Behind the drip tray of our kiosk's coffee brewer, its bare front shows through the window. We want a coloured cover there.

Datum: the middle of the brewer's front face, at counter level.
- The brewer is 330 mm wide. Its head juts out over the face from 285 mm up.
- Two M4 threads in the face, at x ±35 and 83 mm up, are the only fixings.
- The drip tray's rear edge stands 3 mm in front of the face. The tray is 276 mm wide and is lifted out daily.
- Neighbouring units begin at x −176 and +179 mm. The left one is an open bay, whose back wall stands 143 mm behind the brewer's face. The gaps beside the brewer should not be seen from the front.

There is no load beyond wiping. Steam, coffee splashes and warmth are constant. Make 120 a year.

Only 3 mm lies between the brewer and the drip tray, and that sets the gauge. A 1.5 mm sheet leaves 1.5 mm for the tray to slide past. I use DC01, laser-cut, bent and powder-coated, which gives the colour and stands wiping.

The cover's front is 342 mm wide, 6 mm more than the brewer on each side. That alone would leave slots of 5 mm on the left and about 8 mm on the right, and from the left one would look through the bay into the left gap. So each edge is folded into a cheek that ends in an outward lap. Both cheeks also stiffen the sheet, which is held only near its foot and stands free for 200 mm above the screws.

The left cheek runs back along the brewer's side. Its lap lies 2 mm behind the bay's back wall and reaches 12 mm past the wall's edge. A notch 4 mm high lets it pass the wall's 2 mm foot; the 2 mm that stay open beside the foot show only the counter. The right cheek runs 40 mm forward. Its lap lies 2 mm in front of the right neighbour, whose front stands 36.5 mm before the brewer's face, and covers its edge by some 9 mm. Both gaps thus end in coloured sheet.

The cover is screwed to the brewer on the bench. The two slide in from behind, after the bay and before the right neighbour. If the brewer must come out later, the right neighbour is drawn out first, since the right lap stands in front of it. The brewer then takes its cover along: its spout hangs 32 mm below the head, in front of the cover, and can't pass over it.

It is 283 mm high and stands on the counter, so its top ends 2 mm under the brewer's head. Two 4.5 mm holes take the screws. They lie above the tray's rim, where a key reaches them from the front.

CAD program (build123d, mm):

```python
"""Brewer cover. The brewer's front face lies at y = 202, and y grows toward its back; z = 0 is the counter."""

import math
from build123d import *

THIN, SKIN, THICK, HEAVY = 1.5, 2, 3, 4
BEND_R = {THIN: 2, SKIN: 2.5, THICK: 4, HEAVY: 5}
COUNTER_Z = 1155
WALL_Z = 1437
BREWER_W = 330
BREWER_Y = 202
BAY_BACK, ICE_Y = 345, 167  # front of the left bay's back wall; front of the ice maker on the right, without its own cover
COVER_LAP, COVER_PLAY = 17, 2  # how far the laps stand out from the cheeks; room between a lap and its neighbour
CLEAR = {2.5: 2.9, 3: 3.4, 4: 4.5, 5: 5.5, 6: 6.6, 16: 17}
UP = (0, 0, 1)
AFT = (0, 1, 0)


def outline(points):
    """A face through points (u, v); a third number rounds that corner."""
    runs = []
    for k, p in enumerate(points):
        here = Vector(*p[:2])
        if len(p) < 3 or not p[2]:
            runs.append([here])
            continue
        a, b = ((Vector(*q[:2]) - here).normalized() for q in (points[k - 1], points[(k + 1) % len(points)]))
        half = math.acos(a.dot(b)) / 2
        runs.append([here + a * (p[2] / math.tan(half)), here + (a + b).normalized() * (p[2] / math.sin(half) - p[2]), here + b * (p[2] / math.tan(half))])
    edges = []
    for run, following in zip(runs, runs[1:] + runs[:1]):
        if len(run) == 3:
            edges.append(Edge.make_three_point_arc(*run))
        if (following[0] - run[-1]).length > 1e-6:
            edges.append(Edge.make_line(run[-1], following[0]))
    face = Face(Wire(edges))
    return face if face.normal_at().Z > 0 else -face


def bent(points, t, r=None):
    """The section of a folded strip: one face runs through the points, and the metal lies to their left."""
    r, line = r or BEND_R[t], [Vector(*p) for p in points]
    ways = [(b - a).normalized() for a, b in zip(line, line[1:])]
    near, far = [], []
    for p, a, b in zip(line, ways[:1] + ways, ways + ways[-1:]):
        turn = a.cross(b).Z
        q = p + Vector(-a.Y - b.Y, a.X + b.X) * (t / (1 + a.dot(b)))
        radii = (0, 0) if abs(turn) < 1e-9 else (r + t, r) if turn > 0 else (r, r + t)
        near.append((p.X, p.Y, radii[0]))
        far.append((q.X, q.Y, radii[1]))
    return outline(near + far[::-1])


def sweep_section(section, plane, start, end, mode=Mode.ADD):
    """Extrudes a section along a plane's normal, from start to end."""
    extrude(plane.offset(start) * section, amount=end - start, dir=plane.z_dir, mode=mode)


def pierce(d, places, along=UP, length=20):
    """Round holes through a sheet, at places on its face."""
    add([Solid.make_cylinder(d / 2, length, Plane(Vector(p) - Vector(along) * (length / 2), z_dir=along)) for p in places], mode=Mode.SUBTRACT)


HEAD_UP = WALL_Z + 3 - COUNTER_Z  # underside of the brewer's head, above the counter
BREWER_COVER_SCREWS = [(x, BREWER_Y, 83) for x in (-35, 35)]

x, y = BREWER_W / 2 + 6, BREWER_Y
front, back = ICE_Y - THIN - COVER_PLAY, BAY_BACK + SKIN + COVER_PLAY + THIN  # rear faces of the right and the left lap
with BuildPart() as cover:
    sweep_section(bent([(x + COVER_LAP, front), (x, front), (x, y), (THIN - x, y), (THIN - x, back), (-x - COVER_LAP, back)], THIN), Plane.XY, 0, HEAD_UP - 2)
    notch = outline([(-x - COVER_LAP - 1, back - THIN - 1), (-x - 3, back - THIN - 1), (-x - 3, back + 1), (-x - COVER_LAP - 1, back + 1)])
    sweep_section(notch, Plane.XY, -1, SKIN + COVER_PLAY, Mode.SUBTRACT)  # passes the foot of the bay's wall
    pierce(CLEAR[4], BREWER_COVER_SCREWS, AFT)

result = cover.part
```
